The upper arm of a small robot is built from two side members, 27 mm apart. This is the one that also carries the elbow's servo. Origin on the shoulder's axis, y along the arm:

- Shoulder: a servo horn, 20 mm across, lies on the outer face, with four M3 threads on a 14 mm circle; its centre screw has a 5.7 mm head and must stay reachable.
- Elbow axis at (0, 131): a bearing of 3 mm bore, whose inner ring ends 4 mm outside this part's inner face.
- Elbow servo: shaft at (4, 76), pointing outward; case 40.7 x 19.7 mm, centred at (4, 86), long side along y; ear holes at 49 x 10 mm. On top of each ear a rib, 1.4 mm wide and up to 1.6 mm high, runs out from the case on its long centre line; the two measure 51 mm from end to end. It is put in and screwed from the inside.
- The second member takes its tie points from this one.
- Moment at the shoulder: up to 2.16 N m in the arm's plane. Elbow servo: 1.08 N m.

2,000 a year, indoors.

Everything this part carries lies on one plane, so it is a flat plate, laser-cut from 1.9 mm 5052-H32.

The weakest place in bending is the elbow end of the servo's window, where 9 and 3.5 mm of metal remain on its two sides. That section has a modulus of about 170 mm³. Even if this plate alone took all 2.16 N m there, the stress would be 13 MPa, so strength isn't in doubt.

The ends are round: 15 mm radius about the horn, 8.5 mm about the elbow. The elbow has a 4.2 mm hole for a clinched M3 standoff 4 mm long, which ends exactly at the bearing's inner ring. Three 3.2 mm holes, spread along the plate, take spacers to the other member.

The servo's four M4 screws come from inside and are tapped straight into the sheet, so no nuts are needed outside. That gives only 1.9 / 0.7 = 2.7 turns. The screws need a locking patch and a limit of 0.8 N m.

The model, in CadQuery:

```python
"""Drive plate."""

from math import acos, atan2, cos, degrees, hypot, radians, sin
import cadquery as cq

T = 1.9
M4 = 4
M3_CLEAR = 3.2
CLINCH_HOLE = 4.2
SERVO_L = 40.7
SERVO_W = 19.7
SERVO_MID = -10
EAR_PITCH = (49, 10)
WINDOW_PLAY = 0.25
HORN_PCD = 14
HORN_EYE = 6.4  # room for the centre screw's head
ARM_L = 131
ELBOW_SERVO = (4, 76)
ARM_POSTS = [(-15, 21.5), (-13.7, 95.5), (10, 120)]


def polar(radius, angle, about=(0, 0)):
    return about[0] + radius * cos(radians(angle)), about[1] + radius * sin(radians(angle))


def tangent(point, centre, radius, side):
    """Where a line from the point touches the circle; side 1 or -1."""
    dx, dy = point[0] - centre[0], point[1] - centre[1]
    return polar(radius, degrees(atan2(dy, dx) + side * acos(radius / hypot(dx, dy))), centre)


EAR_HOLES = [(SERVO_MID + i * EAR_PITCH[0] / 2, j * EAR_PITCH[1] / 2) for i in (1, -1) for j in (1, -1)]
HORN_HOLES = [polar(HORN_PCD / 2, 90 * k) for k in range(4)]


def servo_window(hole):
    """Window, rib notches and four holes for a standard-size servo."""
    window = (
        cq.Workplane("XY")
        .center(SERVO_MID, 0)
        .rect(SERVO_L + 2 * WINDOW_PLAY, SERVO_W + 2 * WINDOW_PLAY)
        .extrude(T)
        .edges("|Z")
        .fillet(0.6)
    )
    notches = cq.Workplane("XY").center(SERVO_MID, 0).slot2D(EAR_PITCH[0] + 3, 2.2).extrude(T)
    holes = cq.Workplane("XY").pushPoints(EAR_HOLES).circle(hole / 2).extrude(T)
    return window.union(notches).union(holes)


def arm_blank():
    """What both plates of the upper arm share."""
    shoulder, elbow, heel_r, tip_r = (0, 0), (0, ARM_L), 15, 8.5
    first, last, notch, knee = (-20.3, 24), (12.3, 30), (-16.5, 102.5), (14.3, 121)
    # corners (x, y, radius) up the right side and down the left
    right = [(*last, 20), (12.3, 45, 20), (17, 60, 20), (20.5, 80, 30), (20, 96, 20), (*knee, 5)]
    left = [(*notch, 0.8), (-18.7, 103, 0.8), (*first, 40)]

    wire = (
        cq.Workplane("XY")
        .moveTo(*tangent(first, shoulder, heel_r, 1))
        .threePointArc((0, -heel_r), tangent(last, shoulder, heel_r, -1))
        .polyline([c[:2] for c in right] + [tangent(knee, elbow, tip_r, 1)], includeCurrent=True)
        .threePointArc((0, ARM_L + tip_r), tangent(notch, elbow, tip_r, -1))
        .polyline([c[:2] for c in left], includeCurrent=True)
        .close()
        .val()
    )
    outline = cq.Sketch().face(wire)
    for x, y, radius in right + left:
        outline = outline.vertices(cq.selectors.NearestToPointSelector((x, y, 0))).fillet(radius).reset()

    # four holes on a circle of 14 and the centre hole, for a 25T disc horn
    blank = (
        cq.Workplane("XY")
        .placeSketch(outline)
        .extrude(T)
        .faces(">Z")
        .workplane(origin=(0, 0, 0))
        .pushPoints([shoulder])
        .hole(HORN_EYE)
        .pushPoints(HORN_HOLES + ARM_POSTS)
        .hole(M3_CLEAR)
        .pushPoints([elbow])
        .hole(CLINCH_HOLE)
    )
    opening = cq.Workplane("XY").center(-2, 43.5).rect(14, 22).extrude(T).edges("|Z").fillet(5)
    return blank.cut(opening)


result = arm_blank().cut(
    servo_window(M4).rotate((0, 0, 0), (0, 0, 1), -90).translate((*ELBOW_SERVO, 0))
)
```
